Seven leads plug into a power board in a vehicle that shakes. Their weight, and a tug of up to 30 N by a fitter, must not reach the plugs. Design what holds them, with cable ties, just above the plugs.

Take x from the row of plugs, y from the board's middle and z from the plate under the board.

- Plugs at y = -78, -61, -35, -2, 26, 56 and 78; leads of 8, 5, 9, 9, 4, 6 and 8 mm.
- The plugs' latches face -x and need a finger's room; the +x side is yours from x = 8.
- The board covers x = -54 to 22 and y = ±95, with its top at z = 8.6. Leave 25 mm over it for components.
- M4 nuts in the plate at x = 26, y = ±106.

Edges must not cut a lead. We build 60 vehicles a year.

The nuts lie outside the board and the leads over it, so the part is a bridge: a bar on two legs, with a finger for each lead. It is 3 mm 5052 sheet, laser-cut, its feet folded, and tumbled to take the edges off.

The leads lie against the bar's face, 10 mm from the plugs. The legs are 196 mm apart, 3 mm clear of the board at each end. The bar runs from 37 to 59 mm high, so 28 mm stay free over the board.

On it stand seven fingers at the plugs' own places, so each lead rises almost straight. A finger is 7 mm wide with a 10 mm head, which keeps the tie from sliding off.

A sideways tug of 30 N at an outermost finger puts 26 N on the nearer leg, 63 mm up: 1.6 Nm. On 24 mm³ that is 68 MPa, well within 5052-H32.

The part in build123d (millimetres):

```python
"""Board comb. Bridges the power board beside its plugs, and takes the leads' weight and pull off them.
Here x = 0 is the bar's face, 10 mm from the row of plugs: the brief's x = 10. y and z are the brief's.
BOARD_PLUGS gives each plug's y, counted the other way, and its lead's diameter."""

from build123d import *

SIDES = (-1, 1)
BOARD_W = 190
BOARD_PLUGS = {"J1": (35, 9), "J2": (2, 9), "J3": (-78, 8), "J4": (78, 8), "J5": (61, 5), "J6": (-56, 6), "J7": (-26, 4)}
COMB_T, COMB_BAR, COMB_FOOT, COMB_LEG, COMB_HOLE_X = 3, 22, 23, 16, 16
FINGER_W, FINGER_H, FINGER_HEAD = 7, 8, (10, 4)
BOARD_COMB_GAP = BOARD_W / 2 + 3
BOARD_COMB_TOP = 59
FREE = {3: 3.4, 4: 4.5, 5: 5.5, 6: 6.6, 8: 9, 10: 11, 12: 12.5}
UNDER = (Align.CENTER, Align.CENTER, Align.MAX)


def facing(point, way):
    """The place of a screw or hole at point, whose mouth looks along way."""
    return Location(Plane(origin=point, z_dir=way))


def at_height(points, z, way=1):
    return [facing((x, y, z), (0, 0, way)) for x, y in points]


def outline(points, plane=Plane.XY):
    """A closed outline; a third number on a point rounds that corner."""
    flat = [p[:2] for p in points]
    clockwise = sum(a[0] * b[1] - b[0] * a[1] for a, b in zip(flat, flat[1:] + flat[:1])) < 0
    with BuildSketch(plane) as sketch:
        Polygon(*(flat[::-1] if clockwise else flat), align=None)
        for x, y, radius in (p for p in points if len(p) == 3):
            fillet(sketch.vertices().sort_by_distance((x, y, 0))[0], radius)
    return sketch.sketch


def folded(points, thickness, radius, plane):
    """The section of a bent sheet: points run along one face, and the metal lies to their left."""
    ways = [(Vector(b) - Vector(a)).normalized() for a, b in zip(points, points[1:])]
    near, far = [], []
    for point, before, after in zip(points, ways[:1] + ways, ways + ways[-1:]):
        across = Vector(-before.Y - after.Y, before.X + after.X) * (thickness / (1 + before.dot(after)))
        turn = before.cross(after).Z
        radii = [(), ()] if abs(turn) < 1e-6 else [(radius + thickness,), (radius,)][:: 1 if turn > 0 else -1]
        near.append((*point, *radii[0]))
        far.append((point[0] + across.X, point[1] + across.Y, *radii[1]))
    return outline(near + far[::-1], plane)


def block(x0, x1, y0, y1, z0, z1, mode=Mode.ADD):
    with Locations(((x0 + x1) / 2, (y0 + y1) / 2, (z0 + z1) / 2)):
        Box(abs(x1 - x0), abs(y1 - y0), abs(z1 - z0), mode=mode)


def bore(d, depth, places):
    with Locations(*places):
        Cylinder(d / 2, depth, align=UNDER, mode=Mode.SUBTRACT)


def comb_holes(gap):
    return [(COMB_HOLE_X, side * (gap + COMB_LEG / 2)) for side in SIDES]


def fingers(places, top, plane):
    """They stand on a comb's bar; the head keeps a tie from sliding off."""
    with BuildSketch(plane) as sketch:
        for size, foot in (((FINGER_W, FINGER_H), top), (FINGER_HEAD, top + FINGER_H)):
            with Locations(*[(along, foot) for along in places]):
                Rectangle(*size, align=(Align.CENTER, Align.MIN))
    return sketch.sketch


places = [-y for y, _ in BOARD_PLUGS.values()]
gap = BOARD_COMB_GAP
top = BOARD_COMB_TOP

with BuildPart() as part:
    extrude(folded([(0, top), (0, 0), (COMB_FOOT, 0)], COMB_T, COMB_T, Plane.XZ), gap + COMB_LEG, both=True)
    block(0, COMB_FOOT, -gap, gap, 0, top - COMB_BAR, Mode.SUBTRACT)
    extrude(fingers(places, top, Plane.YZ), COMB_T)
    bore(FREE[4], COMB_T, at_height(comb_holes(gap), COMB_T))

result = part.part
```
